Inside a robot's head, a projector throws its picture straight up onto a mirror, which turns it forward onto the face. This part holds the mirror. Ten a year.

Datum: the back face of an upright 3 mm aluminium plate, on the line of its two 3.4 mm fixing holes, which are 44 mm apart.

- The mirror is glass, 70 mm wide, 64 mm long, 2 mm thick and 22 g, coated on its front.
- Its reflecting face is centred 46 mm above the datum and 19 mm in front of it. It leans 33° from level, with the front edge higher.
- The beam rises in front of the plate and passes forward. Nothing may stand in it or shine.
- In the middle the plate ends 7 mm above the holes. A cooler behind it reaches up to 21 mm below them.
- The head warms by about 30 °C, and the glass must not bow or shift.
- The head turns at up to 180°/s and stops quickly.

The beam fills the space in front of the plate, so the holder stands behind it and reaches over its top to the mirror's rear edge. Foot, arm and slanted back plate are one powder-printed PA12 piece, painted black against stray light.

The foot is 56 mm wide and 9 mm thick. Screws from the plate's front enter two 2.3 mm pilot holes in it. It ends 7 mm below them, clear of the cooler.

The back plate is 2.5 mm thick and covers the whole glass. Nylon grows about ten times as much as glass: over 70 mm and 30 °C the difference is about 0.2 mm. A rigid bond would bow the picture.

So the glass rests on three pads, 5 mm across and 1 mm high, on a 25 mm radius. Three points set its angle without rocking. Silicone in the 1 mm gap between them holds the 22 g and shears by about 0.1 mm each way.

The model, in build123d:

```python
"""Mirror holder. Stands behind the chassis, which is the upright plate, out of the beam.

The datum on the plate's back face lies at y = 48, z = 119; the front is toward -y, and z is up.
"""

from build123d import *

CHASSIS_T = 3
CHASSIS_Y = 45
LIGHT_WAY = (31, 126)
LENS_Y = 29
MIRROR, MIRROR_Z, MIRROR_A, HOLDER_SCREW_AT = (70, 64, 2), 165, 33, [(-22, 119), (22, 119)]
HOLDER_T, MIRROR_BOND, MIRROR_PAD_D, MIRROR_PAD_R = 2.5, 1, 5, 25  # three pads place the mirror and keep a gap for its elastic bond
LOW = (Align.CENTER, Align.CENTER, Align.MIN)
Y = Vector(0, 1, 0)


def facing(at, way):
    """A place at a point, with its z along a direction."""
    return Plane(origin=at, z_dir=way).location


def block(x, y, z, mode=Mode.ADD):
    """A box between three pairs of limits."""
    with Locations((min(x), min(y), min(z))):
        return Box(abs(x[1] - x[0]), abs(y[1] - y[0]), abs(z[1] - z[0]), align=Align.MIN, mode=mode)


def rods(points, way, d, length, mode=Mode.ADD):
    """Round bosses that run from each point along a direction."""
    with Locations(*[facing(p, way) for p in points]):
        return Cylinder(d / 2, length, align=LOW, mode=mode)


def holes(points, way, d, depth):
    return rods(points, way, d, depth, Mode.SUBTRACT)


MIRROR_PLACE = Pos(0, LENS_Y, MIRROR_Z) * Rot(-MIRROR_A, 0, 0)  # the mirror's face; its z points into the glass

w, length, t = MIRROR
plate = (t + MIRROR_BOND, t + MIRROR_BOND + HOLDER_T)
heel = [(MIRROR_PLACE * Pos(0, length / 2 + y, z)).position for y, z in ((0.4, 0), (0.4, plate[1]), (4, plate[1]))]
front, back, low = CHASSIS_Y + CHASSIS_T, CHASSIS_Y + CHASSIS_T + 9, HOLDER_SCREW_AT[0][1] - 7
with BuildPart() as holder:
    with Locations(MIRROR_PLACE):
        block((-w / 2, w / 2), (-length / 2, length / 2 + 2), plate)
        with Locations((0, 0, t)), PolarLocations(MIRROR_PAD_R, 3, start_angle=90):
            Cylinder(MIRROR_PAD_D / 2, MIRROR_BOND, align=LOW)
    with BuildSketch(Plane.YZ):
        Polygon((front, low), (back, low), (back, LIGHT_WAY[1]), *[(p.Y, p.Z) for p in heel[::-1]], (front, LIGHT_WAY[1]), align=None)
    extrude(amount=28, both=True)
    holes([(x, front, z) for x, z in HOLDER_SCREW_AT], Y, 2.3, back - front)

result = holder.part
```
